A cabinet's lowest towel level is a board that also roofs the drawer compartment. It lies between two side frames whose inner faces are 332 mm apart and 330 mm deep. Each is bored for three 6 x 25 mm dowels at 69, 165 and 261 mm from the front, 7.5 mm below the frames' top. The upper case stands on that top, so nothing may rise above it, and the drawer passes 17 mm below it. The board carries 100 N of towels with no more than 1.5 mm of sag, in a steamy bathroom, and its front edge is in view. Yearly need: 3,000.

With 17 mm between the drawer and the top of the frames, a stock 15 mm board fits and leaves 2 mm over the drawer. I choose moisture-resistant MDF with oak faces, sawn to a plain rectangle. It stays flat, and a solid board this deep would swell and shrink across its grain.

Sag is small: 5 x 100 x 332³ / (384 x 2,500 x 92,500) = 0.2 mm, and still well inside the limit if creep doubles it.

The front edge would show bare MDF, so it gets a 1 mm oak band. The core is therefore 329 mm deep, not 330, and starts 1 mm behind the frames' front. Three dowel holes in each end, 13.5 mm deep and at mid-thickness, leave 4.5 mm of board above and below. Each dowel carries about 17 N.

The part in CadQuery (millimetres):

```python
"""Deck. Origin: midway between the frames, at their front, on the board's underside, 15 mm below the frames' top."""

import cadquery as cq

INSIDE_W = 332
DEPTH = 330
BAND = 1
DOWEL_D = 6
DOWEL_DEEP = 13.5
DECK_T = 15
BOARD_DOWELS = (-96, 0, 96)  # from the middle of the frames' depth
LEFT = -1
RIGHT = 1

deck = cq.Workplane("XY", origin=(0, BAND, 0)).box(
    INSIDE_W, DEPTH - BAND, DECK_T, centered=(True, False, False)
)

for hand in (LEFT, RIGHT):
    dowels = (
        cq.Workplane("YZ", origin=(hand * INSIDE_W / 2, DEPTH / 2, DECK_T / 2))
        .pushPoints([(y, 0) for y in BOARD_DOWELS])
        .circle(DOWEL_D / 2)
        .extrude(-hand * DOWEL_DEEP)
    )
    deck = deck.cut(dowels)

result = deck
```
